- Guide for the moving copper stem of a vacuum interrupter. It also keeps the stem from turning, which would twist the thin bellows round it.
- Datum: lower face of the interrupter's guide plate, on the stem's vertical axis.
- Stem: 24 mm, silvered, with a keyway 5 wide and 1.5 deep on the +x side. It slides 11 mm, 10,000 times, without service.
- Guide plate: 5 thick, bore 32, four M4 threads at x ±24, y ±10. The bellows, 32.5 inside, starts 6 above datum.
- Lower seat: top face 4 below datum, bore 36.2. It must centre the interrupter but not carry it. Four 7.5 mm holes in line with the M4 threads are there to stop the interrupter turning.
- The stem's clamp rises to 23 below datum.
- Stem and seat are joined by a flexible conductor for 630 A; no current may pass through the guide.
- 9,000 a year.

The guide touches both stem and seat, so a metal one would carry part of the 630 A through a sliding joint. Moulded PA6 insulates, and slides on silvered copper without grease.

- The bore is 24.2 mm at mid-length and 24.6 at the ends. Two mould pins meet at that waist, so each has draft and the stem still has one close place to run.
- A key along the whole 41 mm length is 4.8 wide at the waist, 0.2 less than the keyway.
- The 2 mm flange is screwed under the guide plate. That leaves 2 mm of air above the seat, so the interrupter's weight stays off it. The M4 heads, 4 high, reach 2 mm into the seat's holes and stop rotation.
- Six ribs above the flange centre the guide in the 32 mm bore, and six below it in the seat, 36 in 36.2. Ribs do this without a thick wall; the tube itself is only 2 to 2.5 mm.

CAD program (FreeCAD, mm):

```python
"""Stem guide. Its flange is screwed to the interrupter and its key runs in the stem's keyway; its ribs centre it in the guide plate and the lower seat.

z = 0 is the flange's lower face, 2 below the datum; the guide plate's lower face is at z = 2."""

import math

import FreeCAD as App
import Part
from FreeCAD import Vector

STEM_D = 24
KEYWAY_W, KEYWAY_DEEP = 5, 1.5  # keeps the bellows from being twisted
GUIDE_Z, GUIDE_D, GUIDE_FLANGE = (-12, 29), 36, 2
GUIDE_PLATE, GUIDE_PLATE_T = (60, 42, 9), 5  # long, wide, corners
GUIDE_SCREWS = [(x, y) for x in (-24, 24) for y in (-10, 10)]
END_CAP_HOLE = 32
O = Vector(0, 0, 0)
UP = Vector(0, 0, 1)


def half_section(corners):
    """An outline of (radius, z) to revolve."""
    points = [Vector(x, 0, z) for x, z in corners]
    return Part.Face(Part.makePolygon(points + points[:1]))


def rectangle(x, z, length, width):
    """A level rectangle centred on (x, 0, z)."""
    a, b = length / 2, width / 2
    corners = [(-a, -b), (a, -b), (a, b), (-a, b), (-a, -b)]
    return Part.makePolygon([Vector(x + u, v, z) for u, v in corners])


MOULD_R = 0.7

(low, high), r = GUIDE_Z, STEM_D / 2 + 0.1
sleeve = half_section([
    (r + 0.2, low), (r + 2.3, low), (r + 2.5, 0), (r + 4, 0),
    (r + 4, GUIDE_FLANGE), (r + 2.5, GUIDE_FLANGE), (r + 2.2, high),
    (r + 0.2, high), (r, (low + high) / 2),
]).revolve(O, UP, 360)
roots = [e for e in sleeve.Edges
         if isinstance(e.Curve, Part.Circle) and abs(e.Curve.Radius - (r + 2.5)) < 1e-4]
sleeve = sleeve.makeFillet(MOULD_R, roots)

long, wide, corner = GUIDE_PLATE
flange = Part.makeBox(long, wide, GUIDE_FLANGE, Vector(-long / 2, -wide / 2, 0))
flange = flange.makeFillet(corner, [e for e in flange.Edges if e.BoundBox.ZLength > GUIDE_FLANGE / 2])
flange = flange.cut(Part.makeCylinder(r + 2, GUIDE_FLANGE + 2, Vector(0, 0, -1)))
guide = sleeve.fuse(flange).removeSplitter()
for x, y in GUIDE_SCREWS:
    guide = guide.cut(Part.makeCylinder(4.2 / 2, GUIDE_FLANGE + 2, Vector(x, y, -1)))

ribs = []
for z, height, reach in ((0, low, GUIDE_D / 2), (GUIDE_FLANGE, GUIDE_PLATE_T, END_CAP_HOLE / 2 - 0.1)):
    middle, length = (r + 1 + reach) / 2, reach - r - 1
    less = 2 * abs(height) * math.tan(math.radians(0.6))
    rib = Part.makeLoft([
        rectangle(middle, z, length, 2),
        rectangle(middle, z + height, length - less, 2 - less),
    ], True, True)
    ribs += [rib.rotated(O, UP, 60 * i) for i in range(6)]
guide = guide.multiFuse(ribs).removeSplitter()

key = Part.makeLoft([
    rectangle(r, z, 2 * KEYWAY_DEEP - 0.2 - less, KEYWAY_W - 0.2 - less)
    for z, less in ((low, 0.4), ((low + high) / 2, 0), (high, 0.4))
], True, True)

result = guide.fuse(key).removeSplitter()
Part.show(result)
```
